Track rollers on a crawler turn on a fixed shaft, held between two frame walls. Design that shaft, with distances from its middle.
- The walls' insides are at ±94. An M14 x 35 bolt comes through each 6 mm wall, with a 2.5 mm washer, and draws it against the shaft's end.
- The roller has two bushes of 30 mm bore, centred at about ±35.
- A seal collar with a 25 mm bore is pressed on each end. It must stop at ±74 and hold oil in.
- Inside each collar a thrust ring of 29.9 mm bore is pressed on, up to ±74.
- Worst case: one side of the machine, 20 kN, stands on one roller.
- 2,400 a year.

With 10 kN at each bush and 59 mm from there to the wall, the shaft bends with about 600 N m. At 30 mm diameter that is roughly 230 MPa. 42CrMo4, hardened and tempered, bears this with room to spare, and its hard ground surface suits the bushes. It is turned from bar.

Three fits share two diameters. The journal is 29.95 mm: 0.05 mm of play in the bushes, and 0.05 mm tight in the thrust rings. The ends are 25.04 mm, which holds the collars 0.04 mm tight and closes the way out for the oil. The step between them, at ±74, is the collars' stop, so no fitter has to measure.

The shaft is 188 mm long and fills the gap between the walls. Each end is tapped M14, 31 mm deep. The bolt uses 26.5 mm of that, so it clamps before it bottoms.

The part in build123d (millimetres):

```python
"""Roller shaft."""

import math
from build123d import *

FRAME_W, WALL_T = 200, 6
FRAME_IN = FRAME_W / 2 - WALL_T
SEAL_Z = 62
SEAL_H = 10
SEAL_FLOAT = 2
COLLAR_FLOOR = SEAL_Z + SEAL_H + SEAL_FLOAT
BUSH_ID = 30
JOURNAL = BUSH_ID - 0.05
SEAT_BORE, SHOULDER_EDGE = 25, 0.5  # the journal's ends are the shoulders that the collars stop on
ROLLER_SEAT = SEAT_BORE + 0.04
LEAD_IN = 1
AXLE_THREAD = 31
AXLE_DRILL = 38


def half_section(points):
    """A closed outline (radius, z), ready to be revolved about Z."""
    with BuildSketch(Plane.XZ) as section:
        with BuildLine():
            Polyline(*points, close=True)
        make_face()
    return section.sketch


def both_halves(points):
    """An outline given for z > 0, followed by its mirror image."""
    return [*points, *[(r, -z) for r, z in reversed(points)]]


def blind_thread(d, pitch, thread, drill):
    """The room of a tapped blind hole that goes down from z = 0."""
    core = (d - pitch) / 2
    with BuildPart(mode=Mode.PRIVATE) as room:
        revolve(half_section([(0, 0), (d / 2, 0), (d / 2, -thread), (core, -thread), (core, -drill), (0, -drill - core * math.tan(math.radians(20)))]), Axis.Z)
    return room.part


def shaft_outside(half, seat):
    """From the end along the seat, up the shoulder and onto the journal."""
    return [(seat / 2 - LEAD_IN, half), (seat / 2, half - LEAD_IN), (seat / 2, COLLAR_FLOOR), (JOURNAL / 2 - SHOULDER_EDGE, COLLAR_FLOOR), (JOURNAL / 2, COLLAR_FLOOR - SHOULDER_EDGE)]


ENDS = (Location(), Rot(180, 0, 0))  # the outer and the inner end of a shaft

with BuildPart() as shaft:
    revolve(half_section(both_halves([(0, FRAME_IN), *shaft_outside(FRAME_IN, ROLLER_SEAT)])), Axis.Z)
    with Locations(*[end * Pos(0, 0, FRAME_IN) for end in ENDS]):
        add(blind_thread(14, 2, AXLE_THREAD, AXLE_DRILL), mode=Mode.SUBTRACT)

result = shaft.part
```
